- Hub of a removable spin-coater bowl: centres it on the spindle housing, holds it down and serves to lift it.
- Datum: spindle axis, heights from the seat on a thin tray over the housing.
- Housing: pilot 33.9 mm, up to 3.9 mm high, with an O-ring centred at 1.8 mm. M4 threads on a 46 mm circle at 90°, 200° and 340°.
- Tray screws: heads 5.7 mm wide, 1.65 mm high, on a 44 mm circle at 35°, 145° and 270°.
- Bowl floor: 0.91 mm sheet with a 64 mm hole, upper face at 3.4 mm; to be welded. Its drain hangs in a fixed outlet.
- Rotating: a 32 mm driver and hub inside, from 6.4 mm up; a chuck skirt of 62 mm bore outside, with its roof at 17.4 mm.
- The driver flings off solvent, which must drain to the bowl.
- Load: 74 N upwards.
- Resist and solvents.
- 300 per year.

The collar's bore and seat locate the bowl. It is turned from stainless steel 304 hollow bar, then milled. The seat is faced after welding, because heat pulls the bowl out of true.

The 34 mm bore fits the pilot with 0.05 mm all round, and a 1 mm lead-in lets the O-ring enter. The welding lip is 0.91 mm thick like the bowl's sheet and stands 2.5 mm above the seat, so the weld cannot touch the tray.

Three openings 22 mm wide let flung solvent out. Their floors are level with the pilot's top and 0.5 mm above the bowl's floor, so they drain. Under them, 7 mm pockets clear the tray's screw heads.

The lugs between carry countersunk M4 holes, whose uneven spacing keeps the bowl's drain over its outlet. At 16 mm high the collar clears the chuck's roof by 1.4 mm. A 60 mm bead over a 54 mm waist gives fingers a hold.

CAD program (OpenSCAD, mm):

```openscad
// Collar. The bowl's hub, welded in by a lip that stands clear of its seat. Three lugs carry the screws and a bead to lift it by; between them it drains into the bowl.

$fn = 180;
eps = 0.01;

function on_circle(diameter, angles) = [for (a = angles) diameter / 2 * [cos(a), sin(a)]];

CLEAR = 4.5;  // for M4
SUNK_HEAD = 2.24;  // times the size, ISO 10642
EDGE = 0.5;
SHEET = 1.52;
TUB_Z = 15;
COVER_TOP = 218;
BASE_T = 6.35;
BASE_Z = TUB_Z + SHEET;
BASE_TOP = BASE_Z + BASE_T;
DECK_T = 14;
DECK_GAP = 1;
DECK_Z = COVER_TOP + DECK_GAP;
DECK_TOP = DECK_Z + DECK_T;
LID_T = 6;
LID_SEAL_ROOM = 2.9;
LID_Z = DECK_TOP - LID_T;
RIM_Z = LID_Z - LID_SEAL_ROOM;
BOWL_T = 0.91;
BOWL_DEPTH = 61.1;
BOWL_FLOOR_D = 174;
BOWL_Z = RIM_Z - BOWL_DEPTH;
COLLAR_D = 64;
CROWN_D = 66;
FLOOR_FALL = 3;  // the floor falls from its crown to a gutter round the wall
CROWN_H = (BOWL_FLOOR_D - CROWN_D) / 2 * tan(FLOOR_FALL);
POST_H = 46;
PLATE_T = 7.94;
PLATE_Z = BASE_TOP + POST_H;
PLATE_TOP = PLATE_Z + PLATE_T;
COLLAR_SCREWS = on_circle(46, [90, 200, 340]);
SCUPPERS = [35, 145, 270];  // the collar's openings, in degrees, between its screws
SCUPPER_W = 22;
TRAY_SCREWS = on_circle(44, SCUPPERS);
HOUSING_SEAT = 85;
COLLAR_BORE = 34;
PILOT_TOP = 89.5;
TRAY_T = 0.61;
TRAY_Z = PLATE_TOP + HOUSING_SEAT + TRAY_T;
COLLAR_H = 16;
COLLAR_WAIST = 54;
COLLAR_BEAD = 3;
COLLAR_BEAD_D = 60;
COLLAR_FOOT_D = 58;
COLLAR_POCKET_D = 7;
COLLAR_POCKET_DEEP = 2.2;
COLLAR_LIP = BOWL_Z + CROWN_H - TRAY_Z;
SCUPPER_Z = PLATE_TOP + PILOT_TOP - TRAY_Z;
COLLAR_TOP = [
    [COLLAR_BEAD_D - 2 * EDGE, COLLAR_H],
    [COLLAR_BEAD_D, COLLAR_H - EDGE],
    [COLLAR_BEAD_D, COLLAR_H - COLLAR_BEAD],
    [COLLAR_WAIST, COLLAR_H - COLLAR_BEAD],
    [COLLAR_WAIST, COLLAR_LIP],
    [COLLAR_D, COLLAR_LIP]
];
COLLAR_FOOT = [
    [COLLAR_D, COLLAR_LIP - BOWL_T],
    [COLLAR_FOOT_D, COLLAR_LIP - BOWL_T],
    [COLLAR_FOOT_D, 0]
];
COLLAR_INSIDE = [[COLLAR_BORE + 0.8, 0], [COLLAR_BORE, 1], [COLLAR_BORE, COLLAR_H]];


// A half section through corners [diameter, z], revolved about Z.
module turned(corners) {
    rotate_extrude()
        polygon([for (c = corners) [c[0] / 2, c[1]]]);
}


// A through hole with a 90 degree countersink, down from z = 0.
module countersunk_hole(radius, head_radius, depth) {
    translate([0, 0, -depth - eps])
        cylinder(r = radius, h = depth + 2 * eps);
    translate([0, 0, radius - head_radius])
        cylinder(r1 = radius, r2 = head_radius + eps, h = head_radius - radius + eps);
}


module collar() {
    difference() {
        turned(concat(COLLAR_TOP, COLLAR_FOOT, COLLAR_INSIDE));
        for (angle = SCUPPERS)
            rotate([0, 0, angle])
                translate([0, -SCUPPER_W / 2, SCUPPER_Z])
                    cube([COLLAR_D, SCUPPER_W, COLLAR_H]);
        for (p = TRAY_SCREWS)  // room for their heads
            translate([p[0], p[1], -eps])
                cylinder(d = COLLAR_POCKET_D, h = COLLAR_POCKET_DEEP + eps);
        for (p = COLLAR_SCREWS)
            translate([p[0], p[1], COLLAR_H])
                countersunk_hole(CLEAR / 2, SUNK_HEAD * 4 / 2, COLLAR_H);
    }
}

collar();
```
